- Joins a drive wheel of an 83 kg robot to its shaft; the wheel must come off without disturbing the hub.
- Datum: the end face of a 22 mm sleeve on the shaft, against which the hub is clamped. Distances run outward.
- Shaft: 17 mm, plain up to 38 mm, then an M12 thread for a nut with a 24 mm washer. It has a 5 × 5 × 25 mm parallel key, centred at 19.5 mm.
- Wheel: two aluminium rim halves with a 32 mm centre bore. Their inner face lies at 28 mm. Four M8 × 25 bolts on a 74 mm circle enter from outside, with their heads seated at 44 mm.
- Room: the rim's inside is 93.6 mm across.
- Loads: 810 N on the tyre in a bump, and 50 N m from the brake, both ways.
- Road dust and damp.
- 2 needed a year.

Torque comes in through a key and leaves through four bolts. At 50 N m the key presses with 50 / 0.0085 = 5,880 N on 2 × 20 mm of its side, or 147 MPa, in both directions. C45 steel takes that without the keyway wearing loose.

The hub is turned from bar in one piece. Its 92 mm flange just enters the rim and gives the M8 bolts room outside their 74 mm circle. The flange is 8 mm thick, and the bolts reach through it, so each has one diameter of thread.

Beyond the flange a 31.9 mm spigot centres both rim halves, and the bolts only clamp.

The hub is 40 mm long and ends 2 mm past the shaft's plain seat, so the nut always clamps the hub and never runs up against the shaft. Broaching the keyway right through needs no relief. The surface is blackened and oiled; without the oil, blackening does little against rust.

The part in FreeCAD (millimetres):

```python
"""Wheel hub. z runs outward along the shaft; the end face of the sleeve lies at z = 86."""

import math
import FreeCAD as App
import Part
from FreeCAD import Vector

EDGE = 0.5  # lead-in on bores and shaft ends
B6203 = (17, 40, 12)
KEY_HUB = (5, 25, 105.5)
KEY_DEPTHS = {3: (1.8, 1.4), 4: (2.5, 1.8), 5: (3, 2.3), 6: (3.5, 2.8)}  # DIN 6885: in shaft and hub
WHEEL_Z = 120
WEB_T = 6
HUB_D, HUB_Z, HUB_FLANGE_D, HUB_FLANGE_T = 32, (86, 126), 92, 8
WHEEL_PCD = 74


def ring_of(pcd, count, start=0):
    return [(pcd / 2 * math.cos(a), pcd / 2 * math.sin(a)) for a in (math.radians(start + 360 * k / count) for k in range(count))]


def holes(shape, d, z0, z1, spots=((0, 0),)):
    return shape.cut([Part.makeCylinder(d / 2, z1 - z0, Vector(x, y, z0)) for x, y in spots])


def spin(profile):
    """Revolves corners (radius, z) about z."""
    points = [Vector(r, 0, z) for r, z in profile]
    face = Part.Face(Part.makePolygon(points + points[:1]))
    return face.revolve(Vector(0, 0, 0), Vector(0, 0, 1), 360)


def key_roof(key, d):
    return d / 2 + KEY_DEPTHS[key[0]][1]


def keyway(shape, key, d, z0, z1):
    return shape.cut(Part.makeBox(key_roof(key, d), key[0], z1 - z0, Vector(0, -key[0] / 2, z0)))


WHEEL_BOLTS = ring_of(WHEEL_PCD, 4)
WEB_Z = WHEEL_Z - WEB_T
BORE_R, SLEEVE_R, FLANGE_R, SPIGOT_R = B6203[0] / 2, HUB_D / 2, HUB_FLANGE_D / 2, (HUB_D - 0.1) / 2
WHEEL_HUB_SECTION = [
    (BORE_R + EDGE, HUB_Z[0]),
    (SLEEVE_R - EDGE, HUB_Z[0]),
    (SLEEVE_R, HUB_Z[0] + EDGE),
    (SLEEVE_R, WEB_Z - HUB_FLANGE_T),
    (FLANGE_R - EDGE, WEB_Z - HUB_FLANGE_T),
    (FLANGE_R, WEB_Z - HUB_FLANGE_T + EDGE),
    (FLANGE_R, WEB_Z - EDGE),
    (FLANGE_R - EDGE, WEB_Z),
    (SPIGOT_R, WEB_Z),
    (SPIGOT_R, HUB_Z[1] - EDGE),
    (SPIGOT_R - EDGE, HUB_Z[1]),
    (BORE_R + EDGE, HUB_Z[1]),
    (BORE_R, HUB_Z[1] - EDGE),
    (BORE_R, HUB_Z[0] + EDGE),
]


def make_wheel_hub():
    hub = spin(WHEEL_HUB_SECTION)
    hub = keyway(hub, KEY_HUB, B6203[0], *HUB_Z)
    hub = holes(hub, 8, WEB_Z - HUB_FLANGE_T, WEB_Z, WHEEL_BOLTS)
    return hub.removeSplitter()


result = make_wheel_hub()
Part.show(result)
```
